- Board connector's body: guides a card between two contact rows and holds their insert. 500,000 a year.
- Datum, mm: x from mid-plane; y rearward from 0.6 ahead of the board's holes; z from 0.05 above the board.
- Board: 0.95 holes at x ±6.25; 1.45 thick, nothing through.
- Card: 11.6 x 1.0, centred at z 3.7.
- Contacts: 19 a row, pitch 0.6, 0.2 wide ahead of y -0.8. Tips reach y -4.5 and swing 1.5 from the card's middle.
- Insert, from behind: y 1.8 to 6.7, z 2.05 to 5.53, 11.91 wide, tapering 0.5° forward. Rear pockets at x 0, ±3.6: 1.3 wide, 0.5 deep, above z 5.05. Cheeks from y 1.6, below z 1.5, on webs that pass between the rails at y 3.7 to 5.1, 11.2 wide. Ears behind the side walls from y 6.2, up to z 3.4.
- Legs at y 3.2 and 5.75; front feet below z 0.2.
- 40 N rearward, 30 forward; 260 °C reflow.
- Room: 13.75 wide, z below 7.95; ahead of y 0, 13.1 x 4.3 round the card.

PPS-GF40 bears the reflow, and injection moulding forms the comb in one shot. The slot is 11.7 x 1.14 mm behind a bevelled mouth. Each contact gets a 0.3 mm channel, which leaves 0.3 mm ribs. Above and below the slot, a bar 1.3 mm deep crosses the front, so the card cannot catch the tips; behind it the channels break through the skin and give the tips room to swing.

The insert's room is 11.9 mm wide. Its floor is a sill and two rails, open between them for the legs. Three roof ribs end at z = 5.5, so they squeeze the insert by 0.03 mm. The room has the insert's own 0.5° taper, so the ribs squeeze the insert only over the last 3.4 mm of travel, and the walls over the last 0.6 mm. Round reliefs part the sill from the rails and let the walls give.

Lugs on the ribs are heat-staked into the insert's pockets and take the 40 N at about 30 MPa. Heads moulded in their finished shape would hang 0.43 mm into the insert's way, so the body is moulded with a lug behind each rib, 0.7 mm wide, 0.7 mm high and 0.8 mm long. It holds 0.35 mm³ of resin; a head of 1.2 x 0.8 x 0.5 mm takes 0.31 mm³ beyond the rib. The lugs start 0.1 mm above the ribs' tips, so the insert passes 0.07 mm below them. Their corners are round, as a square one flush with the rib would overhang its rounded tip and trap the room's core. Pegs of 0.85 mm, 1.1 mm long, locate the body and stay inside the board.

The model, in FreeCAD:

```python
"""Housing."""

import math

import FreeCAD as App
import Part
from FreeCAD import Vector

PITCH = 0.6
COUNT = 19
SLOT_W, SLOT_H, SLOT_Z = 11.7, 1.14, 3.7
MOUTH_W, MOUTH_H, MOUTH_L = 12.1, 1.9, 0.5
DRAFT = 0.5
EDGE_R = 0.15
BLOCK_W, BLOCK_D, BLOCK_H, BLOCK_R = 13.5, 6.7, 7.0, 0.35
NOSE_W, NOSE_L, NOSE_H, NOSE_R = 12.7, 6.0, 3.9, 0.45
CHANNEL_W, CHANNEL_L = 0.3, 2.3
BARS_H = 2.7  # over both bars, between the floors of the upper and lower channels
FOOT_L, RELIEF_W, STANDOFF = 1.6, 11.6, 0.5
PEG_D, PEG_L, PEG_X, PEG_Y, LEAD_IN = 0.85, 1.1, 6.25, 0.6, 0.15
WALL_END, WALL_Z, EAVE_Z = 6.1, 1.65, 3.7  # a side wall's rear end and lower edge, and the eave behind it
BAR_L, COMB_END, FUNNEL_W, FUNNEL_L = 1.3, -0.8, 0.4, 0.3
THROAT_H, THROAT_LEAD = 2.4, 0.3
FRONT_T, ROOF_T, ROOM_W, ROOM_R = 0.9, 0.9, 11.9, 0.25
RIB_W, RIB_PITCH = 0.8, 3.6
FLOOR_Z, SILL_END, RAIL_GAP = 2.05, 2.4, 11.3  # the room's floor is a sill and two rails
SILL_R = 0.4  # the round relief at each end of the sill
LUG_W, LUG_H, LUG_L, LUG_GAP = 0.7, 0.7, 0.8, 0.1  # a lug behind a rib, and its height above the rib's tip
BACK_Z = 5.5
ROW = [(k - (COUNT - 1) / 2) * PITCH for k in range(COUNT)]
CHANNEL_END = CHANNEL_L - NOSE_L
RIB_TIPS = [(x, BACK_Z) for x in (-RIB_PITCH, 0, RIB_PITCH)]


def slab(width, y0, y1, z0, z1):
    """A box that is centred across the connector."""
    return Part.makeBox(width, y1 - y0, z1 - z0, Vector(-width / 2, y0, z0))


def frustum(y0, width0, height0, y1, width1, height1):
    """A block about the slot's axis that changes from one rectangle at y0 to another at y1."""
    return Part.makeWedge(
        -width0 / 2, y0, SLOT_Z - height0 / 2, SLOT_Z - height1 / 2, -width1 / 2,
        width0 / 2, y1, SLOT_Z + height0 / 2, SLOT_Z + height1 / 2, width1 / 2,
    )


def rectangle(width, height, x=0, z=0):
    """The corners of a rectangle about (x, z), counterclockwise as seen from the front."""
    return [
        Vector(x - width / 2, 0, z - height / 2),
        Vector(x + width / 2, 0, z - height / 2),
        Vector(x + width / 2, 0, z + height / 2),
        Vector(x - width / 2, 0, z + height / 2),
    ]


def rounded(corners, radius, y, inset=0):
    """A right-angled outline with round corners, across the connector at y and offset inward by the inset."""
    arcs = []
    for before, corner, after in zip(corners[-1:] + corners[:-1], corners, corners[1:] + corners[:1]):
        a = (corner - before).normalize()
        b = (after - corner).normalize()
        centre = corner + (b - a) * radius + Vector(0, y, 0)
        r = radius + inset * a.cross(b).y  # outer corners shrink, inner ones grow
        arcs.append(Part.Arc(centre - b * r, centre + (a - b) * (r / math.sqrt(2)), centre + a * r))
    edges = []
    for arc, following in zip(arcs, arcs[1:] + arcs[:1]):
        edges += [arc.toShape(), Part.makeLine(arc.EndPoint, following.StartPoint)]
    return Part.Wire(edges)


def drafted(corners, radius, y, length):
    """A solid that runs from y toward the front and narrows by the draft."""
    inset = length * math.tan(math.radians(DRAFT))
    return Part.makeLoft([rounded(corners, radius, y), rounded(corners, radius, y - length, inset)], True, True)


def front(shape):
    """The foremost face."""
    return min(shape.Faces, key=lambda f: f.CenterOfMass.y)


def in_row(tool):
    """A copy of the tool at each contact."""
    return [tool.translated(Vector(x, 0, 0)) for x in ROW]


# Block and nose, drafted toward the front and blended into each other
block = drafted(rectangle(BLOCK_W, 2 * BLOCK_H), BLOCK_R, BLOCK_D, BLOCK_D)
block = block.makeFillet(EDGE_R, front(block).Edges)
block = block.cut(slab(2 * BLOCK_W, -BLOCK_D, 2 * BLOCK_D, -2 * BLOCK_H, 0))
nose = drafted(rectangle(NOSE_W, NOSE_H, 0, SLOT_Z), NOSE_R, 0, NOSE_L)
housing = block.fuse(nose).removeSplitter()
face = front(housing)
shoulder = min(housing.Faces, key=lambda f: abs(f.CenterOfMass.y))
root = [w for w in shoulder.Wires if not w.isSame(shoulder.OuterWire)][0]
housing = housing.makeFillet(EDGE_R, face.Edges + root.Edges)

# Card slot with its bevelled mouth
mouth = frustum(-NOSE_L, MOUTH_W, MOUTH_H, MOUTH_L - NOSE_L, SLOT_W, SLOT_H)
housing = housing.cut(mouth).cut(slab(SLOT_W, -NOSE_L, COMB_END, SLOT_Z - SLOT_H / 2, SLOT_Z + SLOT_H / 2))

# Channels: each passes over a bar, goes right through behind it, and runs on under the skin between the ribs of a comb
blade = (
    slab(CHANNEL_W, -NOSE_L, CHANNEL_END, SLOT_Z - NOSE_H / 2, SLOT_Z + NOSE_H / 2)
    .fuse(slab(CHANNEL_W, -NOSE_L, COMB_END, SLOT_Z - THROAT_H / 2, SLOT_Z + THROAT_H / 2))
    .cut(slab(CHANNEL_W, -NOSE_L, BAR_L - NOSE_L, SLOT_Z - BARS_H / 2, SLOT_Z + BARS_H / 2))
    .removeSplitter()
)
housing = housing.cut(in_row(blade))

# Funnels that lead the tips into the comb
funnel = frustum(COMB_END - FUNNEL_L, CHANNEL_W, THROAT_H, COMB_END, FUNNEL_W, THROAT_H)
housing = housing.cut(in_row(funnel))

# Room for the insert, with ribs under its roof that press it onto its floor
roof_z = BLOCK_H - ROOF_T
section = rectangle(ROOM_W, 2 * roof_z)
notches = []
for x, z in reversed(RIB_TIPS):
    notches += [
        Vector(x + RIB_W / 2, 0, roof_z),
        Vector(x + RIB_W / 2, 0, z),
        Vector(x - RIB_W / 2, 0, z),
        Vector(x - RIB_W / 2, 0, roof_z),
    ]
section = section[:3] + notches + section[3:]
room = drafted(section, ROOM_R, BLOCK_D, BLOCK_D - FRONT_T)
room = room.makeFillet(EDGE_R, front(room).Edges)
room = room.cut(slab(2 * ROOM_W, 0, 2 * BLOCK_D, -2 * BLOCK_H, FLOOR_Z))
housing = housing.cut(room)

# Throat for the beams, with a lead-in for their tips
throat_l = FRONT_T + EDGE_R - COMB_END
flare = 2 * throat_l * math.tan(math.radians(DRAFT))
throat = frustum(COMB_END, SLOT_W, THROAT_H, COMB_END + throat_l, SLOT_W + flare, THROAT_H + flare)
lead_w = 2 * ROW[-1] + FUNNEL_W
lead = frustum(FRONT_T - THROAT_LEAD, lead_w, THROAT_H, FRONT_T, lead_w, THROAT_H + 2 * THROAT_LEAD)
housing = housing.cut(throat).cut(lead)

# The floor is open for the legs. It leaves a sill under the beams' roots, against the card's prying, and a rail along each wall
housing = housing.cut(slab(RAIL_GAP, SILL_END, BLOCK_D, 0, FLOOR_Z))

# A round relief parts each end of the sill from its rail, so that the walls can give to the insert
for x in (SILL_R - RAIL_GAP / 2, RAIL_GAP / 2 - SILL_R):
    arc = Part.Arc(
        Vector(x - SILL_R, FOOT_L + SILL_R, 0),
        Vector(x, FOOT_L, 0),
        Vector(x + SILL_R, FOOT_L + SILL_R, 0),
    )
    sides = Part.makePolygon(
        [arc.EndPoint, Vector(x + SILL_R, SILL_END, 0), Vector(x - SILL_R, SILL_END, 0), arc.StartPoint]
    )
    relief = Part.Face(Part.Wire([arc.toShape()] + sides.Edges)).extrude(Vector(0, 0, FLOOR_Z))
    housing = housing.cut(relief)

# Relief over the solder feet, and the side walls cut back for the insert's cheeks and ears
housing = housing.cut(slab(RELIEF_W, 0, SILL_END, 0, STANDOFF))
profile = [
    (FOOT_L, 0), (BLOCK_D, 0), (BLOCK_D, EAVE_Z), (WALL_END, EAVE_Z), (WALL_END, WALL_Z), (FOOT_L, WALL_Z), (FOOT_L, 0)
]
side = Part.Face(Part.makePolygon([Vector(RAIL_GAP / 2 - SILL_R, y, z) for y, z in profile]))
side = side.extrude(Vector(BLOCK_W, 0, 0))
side = side.makeFillet(
    EDGE_R,
    [e for e in side.Edges if e.BoundBox.XLength > EDGE_R and abs(e.CenterOfMass.z - WALL_Z) < EDGE_R],
)
housing = housing.cut(side).cut(side.mirror(Vector(0, 0, 0), Vector(1, 0, 0)))

# Pegs for two holes in the host board
for x in (-PEG_X, PEG_X):
    peg = Part.makeCylinder(PEG_D / 2, PEG_L, Vector(x, PEG_Y, -PEG_L))
    tip = min(peg.Faces, key=lambda f: f.CenterOfMass.z)
    housing = housing.fuse(peg.makeChamfer(LEAD_IN, tip.Edges))

# Lugs behind the ribs, clear of the insert's way; once it is in, they are heat-staked into heads in its pockets
for x, z in RIB_TIPS:
    outline = rounded(rectangle(LUG_W, LUG_H, x, z + LUG_GAP + LUG_H / 2), ROOM_R, BLOCK_D)
    housing = housing.fuse(Part.Face(outline).extrude(Vector(0, LUG_L, 0)))

result = housing.removeSplitter()
Part.show(result)
```
